Two 3 mm plywood walls of a drone's pod butt together at a 7.5 degree kink, and something has to join them on the inside, which is the hollow side of the bend. A hard landing bends each joint with 8 N m, pulling its top open while the 3 mm floor under the walls takes the push. The cover lies 37.6 mm above the floor's top. On the left wall only, an 8 mm push button passes through, 10.5 mm behind the kink and 16 mm above the floor, and its nut tightens on this piece. The pod has one joint on each side; 200 pieces a year, of one kind if possible.

A bent strip of 1 mm 5052-H32 sheet, bonded to both walls, does this with little mass. The alloy bends readily to the 1.5 mm inside radius.

It stands on the floor and is 32 mm high, so its middle is 17.5 mm above the middle of the floor. The pull is then 8,000 / 17.5 = 457 N. Each leg is 21 mm long. Less the button's hole, the glued area is about 620 mm², so the mean shear in the glue is 0.74 MPa. In the metal beside the hole it is 457 / 23.8 = 19 MPa. As the strip lies in the hollow of the bend, the pull also tries to straighten it and to lift it off the walls at the kink, with 2 × 457 × sin 3.75° = 60 N, or 1.9 N per mm of its height. The glue must therefore be a toughened epoxy, which resists peeling, and not a brittle one.

The 8.2 mm hole sits exactly at mid-height, and both copies have it. Turned upside down, the left piece becomes the right one, so one blank and one bend serve both sides. The hole leaves 6.4 mm of metal to the leg's end and as much to the kink.

The part in FreeCAD (millimetres):

```python
"""Kink splice. Stands on the floor in the pod's kink and is bonded to a nose side and a centre side; on the left the safety button goes through it.

The origin lies in the kink of the walls' inner faces, at the splice's mid-height, 16 above the floor's top. y runs aft; the piece is drawn for the left wall, with the pod's inside toward -x.
KINK_Y and the first value of BUTTON_AT count aft from the wing's leading edge.
"""

import math
import FreeCAD as App
import Part
from FreeCAD import Vector

def tan(angle):
    return math.tan(math.radians(angle))


PLAY = 0.2  # of the button in its hole
KINK_Y = -56
TAPER = 7.5
SPLICE_T, SPLICE_LAP, SPLICE_H, SPLICE_R = 1, 21, 32, 1.5
BUTTON_AT = (-45.5, SPLICE_H / 2)
BUTTON_D = 8

turn = App.Rotation(Vector(0, 0, 1), -TAPER)
kinks = [Vector(-inset, inset * tan(TAPER / 2), 0) for inset in (0, SPLICE_T)]
points = [
    Vector(0, SPLICE_LAP, 0),
    kinks[0],
    turn.multVec(Vector(0, -SPLICE_LAP, 0)),
    turn.multVec(Vector(-SPLICE_T, -SPLICE_LAP, 0)),
    kinks[1],
    Vector(-SPLICE_T, SPLICE_LAP, 0),
]
profile = Part.Face(Part.makePolygon(points + points[:1]))
profile.translate(Vector(0, 0, -SPLICE_H / 2))
splice = profile.extrude(Vector(0, 0, SPLICE_H))

for kink, radius in zip(kinks, (SPLICE_R + SPLICE_T, SPLICE_R)):
    edges = [e for e in splice.Edges if e.CenterOfMass.distanceToPoint(kink) < 0.01]
    splice = splice.makeFillet(radius, edges)

hole = Part.makeCylinder(
    (BUTTON_D + PLAY) / 2,
    SPLICE_T + 2,
    Vector(-SPLICE_T - 1, BUTTON_AT[0] - KINK_Y, 0),
    Vector(1, 0, 0),
)
result = splice.cut(hole)
Part.show(result)
```
